- Job: brace one side frame of a stone saw against fore-and-aft sway when the heavy bridge on top brakes.
- Datum: top face of the lower beam, at the rear face of the front post.
- The lower beam's top is at height 0 and the upper beam's underside at 1,325 mm. Both are steel, 200 mm wide and on the same centre line.
- The next post's front face is 1,060 mm behind the datum. The brace must fit between the two posts.
- Load: 6.5 kN along the upper beam, in either direction.
- Water and stone slurry run down the frame for years.
- 50 a year.

The brace has to turn a horizontal push into a straight pull or thrust between two beams. At 55 degrees it nearly fills the bay and leaves 5 mm to the post at each end, so it can be set in place and welded to the beams alone.

The force along it is 6.5/cos 55° = 11.3 kN. A 200 x 100 x 5 tube carries that at about 5 MPa, even across its notches. Strength does not set the size: the 200 mm width matches both beams, so the side walls line up.

S355 tube is sawn at both ends to lie flat on the beams, 1,618 mm apart along its axis. After welding, the frame is galvanised inside and out. The welded ends close the tube, so two 40 mm holes at each end let zinc and air through. Each has its centre on the sawn edge, which leaves a half-round notch 20 mm deep against the beam; the weld stops at either side of it. Whole holes in the underside, centred 45 mm from the sawn edge at the foot and 75 mm at the top, would stop short of the beams: with the frame upright, the top 45 mm inside would keep its air and stay bare, and 23 mm of zinc, and later of water, would stand at the foot.

The lower notches are in the underside, and the upper ones in the upper face, so both pairs open into the free bay. In the underside, the upper pair would open 5 mm from the next post, where the weld could close it.

The model, in build123d:

```python
"""Diagonal, drawn lying along Y, which points to the rear. Its origin is the middle of its lower end, 66 mm behind the brief's datum; in the frame it is tilted about X, rear end up, by 55 degrees."""

import math
from build123d import *

UP = (0, 0, 1)
DOWN = (0, 0, -1)
RIGHT = (1, 0, 0)
SIDES = (1, -1)
BASE_RAIL = (200, 150, 5)
SILL = (200, 120, 5)
STRUT = (200, 100, 5)
VENT, SMALL_VENT, DRAIN, VENT_EDGE = 40, 25, 14, 45  # holes in galvanised and in painted tubes, and their distance from the side
BASE_Z = 40
POST_TOP = 1635
RAIL_TOP = BASE_Z + BASE_RAIL[1]
SILL_TOP = RAIL_TOP + SILL[1]
DIAGONAL_ANGLE = 55
HANG = (Align.CENTER, Align.CENTER, Align.MAX)


def side(x=0):
    """Sketch in y and z; it extrudes to the right."""
    return Plane.YZ.offset(x)


def front(y=0):
    """Sketch in x and z; it extrudes to the front."""
    return Plane.XZ.offset(-y)


def outline(plane, corners):
    """A polygon; a third number rounds that corner."""
    with BuildSketch(plane) as sketch:
        Polygon(*[c[:2] for c in corners], align=None)
        for u, v, radius in (c for c in corners if len(c) == 3):
            fillet(sketch.vertices().sort_by_distance((u, v, 0))[0], radius)
    return sketch.sketch


def hollow(plane, tube, centre=(0, 0)):
    """The section of a cold-formed tube."""
    width, height, wall = tube
    with BuildSketch(plane) as sketch:
        with Locations(centre):
            RectangleRounded(width, height, 2 * wall)
            RectangleRounded(width - 2 * wall, height - 2 * wall, wall, mode=Mode.SUBTRACT)
    return sketch.sketch


def aimed(point, way):
    """A place at the point whose -z runs along the way."""
    return Plane(Vector(point), z_dir=-Vector(way)).location


def holes(points, way, d, depth, start=0):
    with Locations(*[aimed(Vector(p) + Vector(way) * start, way) for p in points]):
        Cylinder(d / 2, depth, align=HANG, mode=Mode.SUBTRACT)


def vents(tube, ends, across, way, zinc=True):
    """Holes at a tube's ends. Zinc and air pass by one, or two in a wide face, as in ISO 14713-2; a painted tube has a drain."""
    width, _, wall = tube
    spread = [s * (width / 2 - VENT_EDGE) for s in SIDES] if zinc and width >= 200 else [0]
    d = DRAIN if not zinc else VENT if width >= 100 else SMALL_VENT
    holes([Vector(end) + Vector(across) * u for end in ends for u in spread], way, d, wall)


length = (POST_TOP - SILL_TOP) / math.sin(math.radians(DIAGONAL_ANGLE))
start = DIAGONAL_ANGLE - 90
end = DIAGONAL_ANGLE - 90

lean = lambda angle: STRUT[1] * math.tan(math.radians(angle))
with BuildPart() as tube:
    extrude(hollow(front(length + 200), STRUT), length + 400)
    extrude(outline(side(), [(-lean(start), -STRUT[1]), (length - lean(end), -STRUT[1]), (length + lean(end), STRUT[1]), (lean(start), STRUT[1])]), STRUT[0], both=True, mode=Mode.INTERSECT)
    # Centred on the sawn edges, they leave half-round notches against the beams; both pairs open away from the near post.
    vents(STRUT, [(0, -lean(start) / 2, -STRUT[1] / 2)], RIGHT, UP)
    vents(STRUT, [(0, length + lean(end) / 2, STRUT[1] / 2)], RIGHT, DOWN)

result = tube.part
```
